Three small gears behind a motor count its turns. They need a case. Datum: the motor's rear face and axis; x across, y up.

- Motor: boss 12 in diameter, 1 high; two M2.5 threads at y = ±9.5. Its four mounting screws, heads 4.5 wide on a 23 square, must stay reachable.
- Pinion on the axis, 10 mm over its teeth.
- Gears at x = 8.85 (9.5 over the teeth) and x = −9.35 (10.5), running from 2.5 to 7.75 on steel pins 2 × 6 that start at the datum.
- Lid, film and board: 3.85 thick together, underside at 8, with 2.1 to 2.2 locating holes at (6, −10.5) and (−6, 9.5).
- Walls around: 16 above, below and at +x.
- 55 °C, 4,200 rpm, almost no load.
- 3,000 a year.

The gear centres must hold at 55 °C, so I mould the case in glass-filled PBT around the two steel pins. The mould sets their spacing, and no pressing is needed later.

The outline is a cross. One arm, 31.8 × 14.4, holds the gears; the other, 17 × 26, holds the screws and pegs. The open corners leave 0.75 mm beside the motor's screw heads.

A 12.1 hole centres the case on the motor's boss. Round the pins, 4.5 mm pads rise to 2.5 and carry the gears above the 1.5 floor. Walls are 1.2 thick with 1° of draft, and the rim stands at 8, which gives the gears 0.25 of end play under the lid.

Two 2 mm pegs, 4.2 long, locate lid, film and board. They sit at different distances from the centre, so the stack can't go on turned by 180°. The same two screws hold everything to the motor.

The part in CadQuery (millimetres):

```python
"""Encoder housing."""

import math
import cadquery as cq

LEAD_IN = 0.3  # chamfer on the pegs' tips
M2_5_CLEAR = 2.7
MOTOR_BOSS_D = 12
MODULE = 0.5
CENTRE_PLAY = 0.1
PINION_TEETH, FAST_TEETH, SLOW_TEETH = 18, 17, 19
FAST_AT = MODULE * (PINION_TEETH + FAST_TEETH) / 2 + CENTRE_PLAY
SLOW_AT = -MODULE * (PINION_TEETH + SLOW_TEETH) / 2 - CENTRE_PLAY
GEAR_Z = 2.5
AXLE_D = 2
THRUST_D = 4.5
HOUSING_W, HOUSING_H, HOUSING_R, HOUSING_SHIFT, HOUSING_L = 31.8, 26, 2, -0.5, 8
HOUSING_CROSS = (17, 14.4)  # the widths of its two arms, which leave the motor screws free
HOUSING_WALL, HOUSING_FLOOR, HOUSING_FLOOR_R, DRAFT = 1.2, 1.5, 0.35, 1
ENCODER_PITCH, POST_D = 19, 5.2
PEGS = [(6, -10.5), (-6, 9.5)]
PEG_D = 2
PEG_L = 4.2
PEG_BOSS_D = 3


def housing_outline():
    """A cross: one arm holds the wheels, the other the two screws and pegs."""
    return (
        cq.Sketch()
        .push([(HOUSING_SHIFT, 0)])
        .rect(HOUSING_W, HOUSING_CROSS[1])
        .reset()
        .rect(HOUSING_CROSS[0], HOUSING_H)
        .clean()
        .vertices()
        .fillet(HOUSING_R)
        .reset()
    )


def round_corner(sketch, x, y, radius):
    """Round the corner of a sketch that lies nearest to a point."""
    return sketch.vertices(cq.selectors.NearestToPointSelector((x, y, 0))).fillet(radius).reset()


def housing_room():
    """The room inside the walls, less the screw posts and the peg bosses."""
    inside = housing_outline().wires().val().offset2D(-HOUSING_WALL, "arc")[0]
    post_y = ENCODER_PITCH / 2 + POST_D
    room = (
        cq.Sketch()
        .face(inside)
        .push([(0, post_y), (0, -post_y)])
        .slot(2 * POST_D, POST_D, 90, mode="s")
        .reset()
        .push([(u + math.copysign(PEG_BOSS_D, u), v + math.copysign(PEG_BOSS_D, v)) for u, v in PEGS])
        .rect(3 * PEG_BOSS_D, 3 * PEG_BOSS_D, mode="s")
        .reset()
    )
    wall_x, wall_y = HOUSING_CROSS[0] / 2 - HOUSING_WALL, HOUSING_H / 2 - HOUSING_WALL
    corners = [(sx * POST_D / 2, sy * wall_y) for sx in (1, -1) for sy in (1, -1)]
    for u, v in PEGS:
        x = u - math.copysign(PEG_BOSS_D / 2, u)
        y = v - math.copysign(PEG_BOSS_D / 2, v)
        room = round_corner(room, x, y, PEG_BOSS_D / 2)
        corners += [(x, math.copysign(wall_y, v)), (math.copysign(wall_x, u), y)]
    for x, y in corners:
        room = round_corner(room, x, y, 0.6)
    return room


axles = [(FAST_AT, 0), (SLOW_AT, 0)]
thrust_bosses = cq.Workplane("XY").pushPoints(axles).circle(THRUST_D / 2).extrude(GEAR_Z)
room = (
    cq.Workplane("XY", origin=(0, 0, HOUSING_L))
    .placeSketch(housing_room())
    .extrude(-(HOUSING_L - HOUSING_FLOOR), taper=DRAFT)
)

housing = (
    cq.Workplane("XY", origin=(0, 0, HOUSING_L))
    .placeSketch(housing_outline())
    .extrude(-HOUSING_L, taper=DRAFT)
    .cut(room)
    .union(thrust_bosses)
)
housing = (
    housing.faces(cq.selectors.NearestToPointSelector((0, 0, HOUSING_FLOOR)))
    .edges()
    .fillet(HOUSING_FLOOR_R)
    .pushPoints([(0, 0)])
    .hole(MOTOR_BOSS_D + 0.1)
    .pushPoints(axles)
    .hole(AXLE_D)
    .pushPoints(PEGS)
    .circle(PEG_D / 2)
    .extrude(PEG_L)
    .faces(">Z")
    .edges()
    .chamfer(LEAD_IN)
)
for side in (1, -1):
    housing = housing.cut(
        cq.Workplane(
            obj=cq.Solid.makeCone(
                M2_5_CLEAR / 2,
                M2_5_CLEAR / 2 + 0.1,
                HOUSING_L,
                pnt=cq.Vector(0, side * ENCODER_PITCH / 2, 0),
            )
        )
    )

result = housing
```
